Body of a 400 W servo motor. Datum: flange face, z = 0, rearward positive.
- Machine: 60 mm square flange, pilot 50 h6 x 3 in front, four M5 cap screws (heads 8.5) on a 70 circle, entered from behind.
- Stator: steel ring 56.08 outside, z 19.5 to 57.5. Its potting, 53 across, starts at 14.4 and has a notch 3.4 wide and 2.5 deep, from radius 25.5 outward, at 165° from +x to set its angle.
- Front bearing 35 x 11 from z 4.4, with a 1.2 high spring washer before it. Shaft seal 28 x 5 from z -2.7.
- Rear shield: joint at z 72, spigot 56.57 x 3, four M3 at (-16.5, 26.7) and quarter turns.
- Cable block on the +x side: footprint 24 x 27.4 at z 58.5, M2 screws at ±9 along and ±10.7 across, earth lug. Its 6.5 lead is clamped at z 54, 38.7 from the axis. Three 1.8 cores enter at z 66.
- Body within the 60 square, except under that block.
- 3.81 N m; 245 N across the shaft at z -15; 80 W to the flange; IP54.
- 30,000 a year.

Heat has to reach the flange and three seats must share one axis, so flange and body are one piece. At 30,000 a year that is an A380 die casting, with its seats bored afterwards.

The 56.00 bore grips the stator by 0.08 and leaves 2 mm of wall at the flats. The mean hoop stress stays under 0.08/56 x 71 GPa = 101 MPa. A shoulder at z 19.5 stops the stator, and a cast rib enters the potting's notch.

R5 grooves down the corners let the M5 heads pass, with only 0.1 to spare. The bearing seat is 35.012, so the bearing can slide against its spring. Four arc pockets lighten the front and leave 3 mm of wall beneath them.

On the cable side a pad stands 1.5 proud and gives the gasket a flat face. It carries a cradle for the lead, a bare spot for the earth lug and a 5.4 x 10.8 window for the cores. The cast room round the bearing's hub is drafted 3°.

CAD program (build123d, mm):

```python
"""Housing."""

from math import cos, hypot, radians, sin, tan
from build123d import *

FRAME, FLANGE_T, FLANGE_R = 60, 6.5, 4
PILOT_D, PILOT_H, PILOT_FIT = 50, 3, 0.01
MOUNT_PCD, MOUNT_D, MOUNT_SINK_D = 70, 5.5, 6.5
DIAGONALS = (45, 135, 225, 315)
DIE_SEAM_Z, HOUSING_L = 68, 72
BODY_FLAT, BODY_GROOVE_R, BODY_EDGE_R, BODY_LEAN = 40, 5, 2, 2
REAR_FLAT = 39
REAR_GROOVE_R = 5.5
REAR_LEAN = 3.5
COLLAR_STEP, CAST_DRAFT, CORE_DRAFT, INSIDE_R = 0.1, 1.5, 3, 0.5
RELIEF_D, RELIEF_W = 69, 2
NOTCH_FROM, NOTCH_R, NOTCH_DEPTH = 14, 29.5, 1.5
RECESS_D, RECESS_DEPTH = 41.4, 0.3
POCKET_ID, POCKET_OD, POCKET_RIB = 38.4, 45.2, 6.5
POCKET_DEPTH = 5
SEAL_D, SEAL_W = 28, 5
SEAL_Z = RECESS_DEPTH - PILOT_H
SEAL_STOP_D, WASHER_Z, FLOOR_Z, HUB_D, HUB_Z = 23.5, 3.2, 5, 40.5, 14
FRONT_ROOM_D, SPIGOT_D, SPIGOT_SEAT_Z = 53.6, 56.6, 59
LEAD_IN = 0.4
SEAT_PLAY = 0.012
FRONT_BEARING = (15, 35, 11, 21.4, 21.9)
SHEET_T = 0.5
SHEETS = 76
STACK_Z = 19.5
STACK_L = SHEETS * SHEET_T
STACK_END = STACK_Z + STACK_L
STATOR_D = 56
CLOCK_ANGLE = 165
CLOCK_R = 25.7
CLOCK_W = 3
CLOCK_L = 2
BOBBIN_H = 4.7
RING_T = 1.2
RING_Z = STACK_END + BOBBIN_H
POTTING_COVER = (0.4, 1.2)
POTTING_Z = (STACK_Z - BOBBIN_H - POTTING_COVER[0], RING_Z + RING_T + POTTING_COVER[1])
UNDERCUT_W, UNDERCUT_DEPTH = 1, 0.25
SHIELD_T, SHIELD_SCREW, SHIELD_SCREW_L = 7, (-16.5, 26.7), 14
MOULD_DRAFT = 1
JAW_BITE = 0.25
JAW_R = 4.5
JAW_OPEN = 1
JAW_T = 2
JAW_W = 8.4
POWER_GRIP_X = -4.5
CRADLE_T = 3
EXIT_Z = 58.5
EXIT_BASE_L = 24
EXIT_BASE_W = 27.4
EXIT_BASE_R = 3
EXIT_SCREW = 2
EXIT_SCREW_AT = (9, 10.7)
EXIT_PORT_H = 6
PAD_H = 1.5
GASKET_T = 1.5
GASKET_SQUEEZE = 0.3
WINDOW_L, WINDOW_W, WINDOW_R, WINDOW_Z = 5.4, 10.8, 2.2, 66
PLINTH_AT, PLINTH_SIZE, PLINTH_R, PLINTH_H = (-1.4, 1.5), (10.4, 17), 3, 0.8
EARTH_AT = (0.3, 6.4)
EARTH_SPOT_D = 6.4
EARTH_SPOT_DEPTH = 0.2
PAD_X = FRAME / 2 + PAD_H
EXIT_X = PAD_X + GASKET_T - GASKET_SQUEEZE
POWER_D = 6.5
PITCH = {2: 0.4, 2.5: 0.45, 3: 0.5, 5: 0.8}


def turned(point, angle):
    x, y = point
    return x * cos(radians(angle)) - y * sin(radians(angle)), x * sin(radians(angle)) + y * cos(radians(angle))


def lean(depth, angle):
    """How far a drafted wall moves over that depth."""
    return depth * tan(radians(angle))


def level(z):
    return Plane.XY.offset(z)


def figure(corners, plane=Plane.XY):
    """A closed outline through corners (x, y) or (x, y, radius)."""
    with BuildSketch(plane) as outline:
        Polygon(*[c[:2] for c in corners], align=None)
        for radius in sorted({c[2] for c in corners if len(c) == 3}):
            spots = [c for c in corners if c[2:] == (radius,)]
            fillet([v for v in outline.vertices() if any(hypot(v.X - c[0], v.Y - c[1]) < 1e-6 for c in spots)], radius)
    face = outline.sketch.face()
    return face if face.normal_at().dot(plane.z_dir) > 0 else -face


def section(*corners):
    """Half a section, as (radius, z), to revolve about z."""
    return figure(corners, Plane.XZ)


def repeated(corners, count):
    """The corners of one sector, repeated round the axis."""
    return [(*turned(c[:2], k * 360 / count), *c[2:]) for k in range(count) for c in corners]


def ring_section(bore, outside, z0, z1):
    return section((bore / 2, z0), (outside / 2, z0), (outside / 2, z1), (bore / 2, z1))


def drafted(outline, height, angle):
    """The outline raised by height, its walls leaning in by angle (out, if that is negative)."""
    bodies = []
    for face in outline.faces():
        base = Plane(face)
        prism = Solid.extrude(face, base.z_dir * height)
        walls = [f for f in prism.faces() if abs(f.normal_at().dot(base.z_dir)) < 0.5]
        bodies.append(prism.draft(walls, base if height > 0 else base.reverse(), angle))
    return Compound(bodies)


def blind_thread(size, depth):
    """Section of a tapped blind hole below z = 0: chamfer, thread, three pitches of tap drill and its point."""
    core, floor = (size - PITCH[size]) / 2, -depth - 3 * PITCH[size]
    mouth = 0.1 * size
    return section((0, 0), (size / 2 + mouth, 0), (size / 2, -mouth), (size / 2, -depth), (core, -depth), (core, floor), (0, floor - lean(core, 20)))


def cord_jaw(cable, height, thick=JAW_T, width=JAW_W, angle=MOULD_DRAFT):
    """One jaw of a cord grip, which rises by height to a lead that runs along the x axis."""
    with BuildPart() as jaw:
        with BuildSketch(level(-JAW_OPEN)) as top:
            RectangleRounded(thick, width, INSIDE_R)
        add(drafted(top.sketch, JAW_OPEN - height, -angle))
        with Locations((0, 0, JAW_R - cable * (1 - JAW_BITE) / 2)):
            Cylinder(JAW_R, 2 * thick, rotation=(0, 90, 0), mode=Mode.SUBTRACT)
    return jaw.part


SHIELD_SCREWS = [turned(SHIELD_SCREW, 90 * k) for k in range(4)]
SHIELD_THREAD_L = SHIELD_SCREW_L - SHIELD_T + 1
EXIT_SCREWS = [(sx * EXIT_SCREW_AT[0], sy * EXIT_SCREW_AT[1]) for sx, sy in ((1, 1), (-1, 1), (-1, -1), (1, -1))]
FRONT_ROOM = [(HUB_D / 2, HUB_Z), (HUB_D / 2 + lean(HUB_Z - FLOOR_Z, CORE_DRAFT), FLOOR_Z, 1.2),
              (FRONT_ROOM_D / 2 - lean(STACK_Z - FLOOR_Z, CORE_DRAFT), FLOOR_Z, 1.2), (FRONT_ROOM_D / 2, STACK_Z)]


def grooved_square(across, flat, groove_r, edge_r, wall_lean, z):
    """The body's outline: a square with a groove at each corner, which clears a mounting screw's head and key."""
    half, ridge = across / 2, flat / 2
    root = ridge + lean(half - ridge, wall_lean)
    return figure(repeated([(half, ridge, edge_r), (root, root, groove_r), (ridge, half, edge_r)], 4), level(z))


def exit_plane(x):
    """A plane across the exit block at that distance from the axis."""
    return Plane((x, 0, EXIT_Z), x_dir=(0, 0, 1), z_dir=(1, 0, 0))


def exit_base(plane=Plane.XY):
    """Footprint of the exit block, its gasket and its pad."""
    with BuildSketch(plane) as outline:
        RectangleRounded(EXIT_BASE_L, EXIT_BASE_W, EXIT_BASE_R)
    return outline.sketch


def plinth(grow=0):
    """What carries the cradle and the earth screw on the housing's pad, and locates the gasket."""
    with BuildSketch() as outline:
        with Locations(PLINTH_AT):
            RectangleRounded(*[size + 2 * grow for size in PLINTH_SIZE], PLINTH_R + grow)
    return outline.sketch


def window(inset=0):
    """The way of the power cores through the housing's wall, in the exit block's frame."""
    with BuildSketch() as outline:
        with Locations((WINDOW_Z - EXIT_Z, 0)):
            RectangleRounded(WINDOW_L - 2 * inset, WINDOW_W - 2 * inset, WINDOW_R - inset)
    return outline.sketch


def front_pockets():
    """Four arcs that lighten the front wall, between ribs on the diagonals."""
    with BuildSketch(level(-PILOT_H)) as pockets:
        Circle(POCKET_OD / 2)
        Circle(POCKET_ID / 2, mode=Mode.SUBTRACT)
        for angle in DIAGONALS[:2]:
            Rectangle(FRAME, POCKET_RIB, rotation=angle, mode=Mode.SUBTRACT)
        fillet(pockets.vertices(), 1)
    return pockets.sketch


def pry_notches():
    """A notch at each corner of the rear face, for levering the shield off."""
    with BuildSketch(level(HOUSING_L - NOTCH_DEPTH)) as notches:
        with PolarLocations(0, 4):
            with Locations((NOTCH_FROM, REAR_FLAT / 2 + 2.5)):
                Rectangle(10, 10, align=Align.MIN)
        Circle(NOTCH_R, mode=Mode.SUBTRACT)
    return notches.sketch


def pocket_cores():
    with BuildPart() as cores:
        add(drafted(front_pockets(), POCKET_DEPTH, CORE_DRAFT + 1))
        fillet(cores.edges().group_by(Axis.Z)[-1], INSIDE_R)
    return cores.part


def clock_rib():
    """A rib that enters the potting's notch, and so turns the stator's terminals to the window."""
    z = POTTING_Z[0] + CLOCK_L
    with BuildSketch(level(z)) as top:
        with PolarLocations(CLOCK_R, 1, CLOCK_ANGLE):
            RectangleRounded(CLOCK_L, CLOCK_W, INSIDE_R, align=(Align.MIN, Align.CENTER))
    return drafted(top.sketch, FLOOR_Z - z, -CORE_DRAFT)


front_seat, stator_seat, spigot_seat = (FRONT_BEARING[1] + SEAT_PLAY) / 2, STATOR_D / 2, SPIGOT_D / 2
pilot = (PILOT_D - PILOT_FIT) / 2
with BuildPart() as housing:
    with BuildSketch():
        RectangleRounded(FRAME, FRAME, FLANGE_R)
    extrude(amount=FLANGE_T)
    extrude(grooved_square(FRAME, BODY_FLAT, BODY_GROOVE_R, BODY_EDGE_R, BODY_LEAN, FLANGE_T), DIE_SEAM_Z - FLANGE_T)
    add(drafted(grooved_square(FRAME - 2 * COLLAR_STEP, REAR_FLAT, REAR_GROOVE_R, BODY_EDGE_R, REAR_LEAN, DIE_SEAM_Z), HOUSING_L - DIE_SEAM_Z, CAST_DRAFT))
    revolve(ring_section(RELIEF_D, 2 * FRAME, FLANGE_T, FLANGE_T + RELIEF_W), mode=Mode.SUBTRACT)
    extrude(pry_notches(), NOTCH_DEPTH, mode=Mode.SUBTRACT)

    # Pad under the exit block, with its plinth and the cord grip's cradle
    extrude(exit_base(exit_plane(PAD_X)), -PAD_H - 1)
    extrude(exit_plane(PAD_X) * plinth(), PLINTH_H)
    with Locations(exit_plane(EXIT_X + EXIT_PORT_H) * Pos(POWER_GRIP_X, 0)):
        add(cord_jaw(POWER_D, EXIT_X + EXIT_PORT_H - PAD_X - PLINTH_H, CRADLE_T, angle=CORE_DRAFT))

    # Pilot, with its recess and pockets
    revolve(section((0, 0), (pilot, 0), (pilot, LEAD_IN - PILOT_H), (pilot - LEAD_IN, -PILOT_H), (RECESS_D / 2, -PILOT_H), (RECESS_D / 2 - RECESS_DEPTH, SEAL_Z), (0, SEAL_Z)))
    add(pocket_cores(), mode=Mode.SUBTRACT)

    # Seats of seal, front bearing, stator and spigot
    revolve(section(
        (0, SEAL_Z), (SEAL_D / 2 + LEAD_IN, SEAL_Z), (SEAL_D / 2, SEAL_Z + LEAD_IN), (SEAL_D / 2, SEAL_Z + SEAL_W), (SEAL_STOP_D / 2, SEAL_Z + SEAL_W),
        (SEAL_STOP_D / 2, WASHER_Z), (front_seat, WASHER_Z), (front_seat, HUB_Z - LEAD_IN), (front_seat + LEAD_IN, HUB_Z), *FRONT_ROOM,
        (stator_seat + UNDERCUT_DEPTH, STACK_Z), (stator_seat + UNDERCUT_DEPTH, STACK_Z + UNDERCUT_W), (stator_seat, STACK_Z + UNDERCUT_W),
        (stator_seat, SPIGOT_SEAT_Z - 1), (spigot_seat, SPIGOT_SEAT_Z), (spigot_seat, HOUSING_L - 0.8), (spigot_seat + 0.3, HOUSING_L), (0, HOUSING_L)), mode=Mode.SUBTRACT)
    add(clock_rib())

    with Locations(Plane.XY.reverse()):
        with PolarLocations(MOUNT_PCD / 2, 4, DIAGONALS[0]):
            CounterSinkHole(MOUNT_D / 2, MOUNT_SINK_D / 2, FLANGE_T, 90)
    with Locations(*[(x, y, HOUSING_L) for x, y in SHIELD_SCREWS]):
        add(revolve(blind_thread(3, SHIELD_THREAD_L), mode=Mode.PRIVATE), mode=Mode.SUBTRACT)

    # Window for the power cores, and the exit block's threads
    with BuildSketch(exit_plane(PAD_X)):
        add(window())
        with Locations(*EXIT_SCREWS):
            Circle(EXIT_SCREW / 2)
    extrude(amount=-8, mode=Mode.SUBTRACT)

    # The earth screw's thread, and bare metal under its lug
    with Locations(exit_plane(PAD_X + PLINTH_H) * Pos(*EARTH_AT)):
        CounterBoreHole(3 / 2, EARTH_SPOT_D / 2, EARTH_SPOT_DEPTH, 8)

result = housing.part
```
